- Lid over a vacuum ejector and a junction box that ride on a moving plate. It keeps dripping paste off them.
- Datum: the plate's top face, on its centre line; y runs to the rear.
- Ejector: 60 x 110 mm, 70 high, at (−90, 340). Junction box: 80 x 120 mm, 55 high, at (60, 340). Leads loop above both, up to z = 108.
- M4 threads in the plate at (±178, 250) and (±178, 445).
- A harness arrives from the right at y = 410, z = 50, through an M32 gland.
- Tubes and leads leave to the front, below z = 72.
- Room: a table in front swings back to y = 211; the plate ends at y = 485; a bracket starts at x = 190; at one end of the travel a frame passes at z = 139.
- Moves at up to 500 mm/s. One per machine, 30 machines a year.

A light lid is wanted, open below at the front for the tubes. I fold it from one blank of 1.52 mm DC01, so thirty a year need only laser and press brake.

The box is 330 mm wide, runs from y = 215 to 480 and is 131 mm high. That clears the swinging table by 4 mm and the frame overhead by 8 mm, with room above the leads.

The sides come down to the plate and turn outwards in 22 mm lips. Their screws can be reached from above, and the lips end 3 mm before the bracket. Front and rear have skirts only 55 mm deep. Below z = 76 both ends stay open, so tubes pass without holes and the lid lifts off over them.

The gland gets a 32.5 mm hole in the right wall. There the harness ties the lid: it lifts clear of the tubes, but comes right away only once the harness's leads are undone inside. The skirts also stiffen the top.

The part in OpenSCAD (millimetres):

```openscad
// Shuttle cover.

$fn = 96;
eps = 0.01;

CLEARANCE_M4 = 4.5;  // ISO 273 medium
SKIN = 1.52;  // 16 gauge cover sheet

GLAND_HOLE = 32.5;
COVER_X = 165;
COVER_Y = [215, 480];
COVER_H = 131;
COVER_LIP = 22;
COVER_SKIRT = 55;
COVER_SCREWS = [for (x = [-1, 1] * (COVER_X + 13), y = [250, 445]) [x, y]];
COVER_EXIT = [410, 50];

// The unit normal on the left of the way from a to b.
function left(a, b) = [a.y - b.y, b.x - a.x] / norm(b - a);

// The arc round a square corner, between the normals l0 and l1 of its two sides.
function bend(corner, l0, l1, shift, t) =
    let (side = sign(l0.x * l1.y - l0.y * l1.x),
         r = t + (side > 0 ? t : 0),
         centre = corner + side * r * (l0 + l1))
    [for (a = [0 : 360 / $fn : 90])
        centre + (shift - side * r) * (l0 * cos(a) + l1 * sin(a))];

// One face of the sheet, shifted to the left of the line.
function face(line, shift, t) =
    let (n = len(line) - 1)
    concat(
        [line[0] + left(line[0], line[1]) * shift],
        [for (k = [1 : n - 1])
            each bend(line[k], left(line[k - 1], line[k]), left(line[k], line[k + 1]), shift, t)],
        [line[n] + left(line[n - 1], line[n]) * shift]
    );

function reversed(points) = [for (i = [len(points) - 1 : -1 : 0]) points[i]];

// Sheet along a line of points, the metal on its left, each square corner bent to an inside radius of t.
module folded(line, t = SKIN) {
    polygon(concat(face(line, 0, t), reversed(face(line, t, t))));
}

// What stays flat of a span that is bent at both ends.
function flat(span, t = SKIN) = [span[0] + 2 * t, span[1] - 2 * t];

module cover() {
    x = COVER_X;
    front = COVER_Y[0];
    rear = COVER_Y[1];
    high = COVER_H;
    along = flat(COVER_Y);
    wide = flat([-x, x]);

    difference() {
        union() {
            // top, sides and lips
            translate([0, along[1], 0])
                rotate([90, 0, 0])
                    linear_extrude(height = along[1] - along[0])
                        folded([[x + COVER_LIP, SKIN], [x, SKIN], [x, high],
                                [-x, high], [-x, SKIN], [-x - COVER_LIP, SKIN]]);

            // top and end skirts
            translate([wide[0], 0, 0])
                rotate([90, 0, 90])
                    linear_extrude(height = wide[1] - wide[0])
                        folded([[rear, high - COVER_SKIRT], [rear, high],
                                [front, high], [front, high - COVER_SKIRT]]);
        }

        // screw holes in the lips
        for (p = COVER_SCREWS)
            translate([p.x, p.y, -eps])
                cylinder(d = CLEARANCE_M4, h = SKIN + 2 * eps);

        // cable gland
        translate([x - SKIN - eps, COVER_EXIT[0], COVER_EXIT[1]])
            rotate([0, 90, 0])
                cylinder(d = GLAND_HOLE, h = SKIN + 2 * eps);
    }
}

cover();
```
